Please design the ring that ties the tops of a delivery robot's two inner walls together and holds the upper edges of its plastic shells. Datum: x = 0 on the middle line, +y to the rear. The upper face is at z 511.2.

- Walls below: 5 mm rivets at x ±60 and ±175, y -139, and at x ±60 and ±125, y 433.
- Shells: inner faces at x ±260, and at the tail on a curve of radius 797 that peaks at y 467, with corners of radius 97. Ahead of y -100 the sides roll in at radius 17, to x ±252.6 at y -114, where they end; ahead of that, side windows reach in to x ±250. M4 threads below at x ±249.9, y -50 and 291, and at x ±165, y 439.
- A tub passes through: 470 x 486 mm outside at most below its flange, middle at y 145, corner radius 48. The flange, 502 x 518 mm, hangs 3 mm above the plate and covers most of each side screw's head.
- LED tape runs 1.8 mm above the plate, over the outer edges of the shells' screws. A light strip is taped to the plate outside it.
- The lid's 3 mm striker comes down at x = 0, y 423 to 449, and swings about 5 mm rearward as it lifts out.
- An 8 mm grommet at x 186, y 419.

It shares a latch pull of up to 110 N with the walls. Damp air; 100 a year.

Everything this ring meets lies in one plane, so it is a flat plate, laser-cut from 3 mm 5052-H32 with no bends. Along the sides and tail the outer edge keeps 0.5 mm from the shells. The inner edge clears the tub by at least 3.5 mm. That leaves 21 mm along each side, enough for an M4 screw with metal on both sides of its head.

The six shell screws are countersunk, because raised heads would leave little room under the LED tape 1.8 mm above. The same flat face gives the light strip's tape an even seat.

The striker's slot is 28 mm wide. It leaves 2 mm in front of the striker but 9 mm behind, because the striker moves about 5 mm rearward before it is clear. Plain 5.1 mm holes take the rivets, so the ring and the walls become one frame without welding.

CAD program (CadQuery, mm):

```python
"""Rim plate."""

from math import sqrt
import cadquery as cq

WALL = 3
BODY_HALF, NOSE_HALF = 263, 257
TAIL_Y = 470
TAIL_BULGE = 800
TAIL_CORNER = 100
STEP_Y = -114
STRIP_Z = 512
BOND = 0.15  # bond line
TAPE_T = 0.8
TUB_HALF = 232
TUB_Y = (-95, 385)
TUB_R = 45
STRIKER_Y = (423, 449)
LID_SENSOR_HOLE = (186, 419)
SENSOR_GROMMET_D = 8
SHEET = 3
RIM_TOP = STRIP_Z - TAPE_T
RIM_Z = RIM_TOP - SHEET
FRONT_WALL_Y = -121
WALL_FLANGE = 28
FRONT_RIVETS = [(x, -139) for x in (-175, -60, 60, 175)]
REAR_RIVETS = [(x, 433) for x in (-125, -60, 60, 125)]
RIM_PAD_D = 20
PAD_Y = (-50, 291)
TAIL_PAD_X = 165
SIDES = (-1, 1)  # right, left


def both_sides(*corners):
    """Corners of one half, followed by their mirror images."""
    return [*corners, *[(-x, y) for x, y in corners[::-1]]]


def arc_y(x, apex, radius):
    """On the bulge of nose or tail."""
    return apex - (radius - sqrt(radius**2 - x**2)) * (1 if apex > 0 else -1)


def rounded_block(half, front, rear, radius):
    """A sheet-thick block with rounded corners, at the height of the rim."""
    return (
        cq.Workplane("XY", origin=(0, (front + rear) / 2, RIM_Z))
        .rect(2 * half, rear - front)
        .extrude(SHEET)
        .edges("|Z")
        .fillet(radius)
    )


RIM_INSET = WALL + BOND + RIM_PAD_D / 2
HIGH_PADS = [(side * (BODY_HALF - RIM_INSET), y) for side in SIDES for y in PAD_Y]
TAIL_PADS = [(side * TAIL_PAD_X, arc_y(TAIL_PAD_X, TAIL_Y - RIM_INSET - 0.2, TAIL_BULGE - RIM_INSET)) for side in SIDES]

front, half = FRONT_WALL_Y - WALL_FLANGE, NOSE_HALF - 12
inset = WALL + 0.5
side_x = BODY_HALF - inset
shoulder_y = STEP_Y + 30 * (side_x - half) / (BODY_HALF + 5 - half)

# plate outline, with the bulged tail
tail = cq.Workplane("XY", origin=(0, TAIL_Y - TAIL_BULGE, RIM_Z)).circle(TAIL_BULGE - inset).extrude(SHEET)
rim = (
    cq.Workplane("XY", origin=(0, 0, RIM_Z))
    .polyline(both_sides((half, front), (half, STEP_Y), (side_x, shoulder_y), (side_x, 500)))
    .close()
    .extrude(SHEET)
    .intersect(tail)
)
rim = rim.edges("|Z").edges(">Y").fillet(TAIL_CORNER - inset)
rim = rim.edges("|Z").edges("<Y").fillet(5)

# openings for the tub and the striker
grow = WALL + 3.5
rim = rim.cut(rounded_block(TUB_HALF + grow, TUB_Y[0] - grow, TUB_Y[1] + grow, TUB_R + grow))
rim = rim.cut(rounded_block(14, STRIKER_Y[0] - 2, STRIKER_Y[1] + 9, 3))

# rivets, lid sensor and countersunk pad screws
rim = (
    rim.faces(">Z")
    .workplane(origin=(0, 0, RIM_TOP))
    .tag("top")
    .pushPoints(FRONT_RIVETS + REAR_RIVETS)
    .hole(2 * 2.55)
    .workplaneFromTagged("top")
    .pushPoints([LID_SENSOR_HOLE])
    .hole(SENSOR_GROMMET_D)
    .workplaneFromTagged("top")
    .pushPoints(HIGH_PADS + TAIL_PADS)
    .cskHole(4.5, 9, 90)
)

result = rim
```
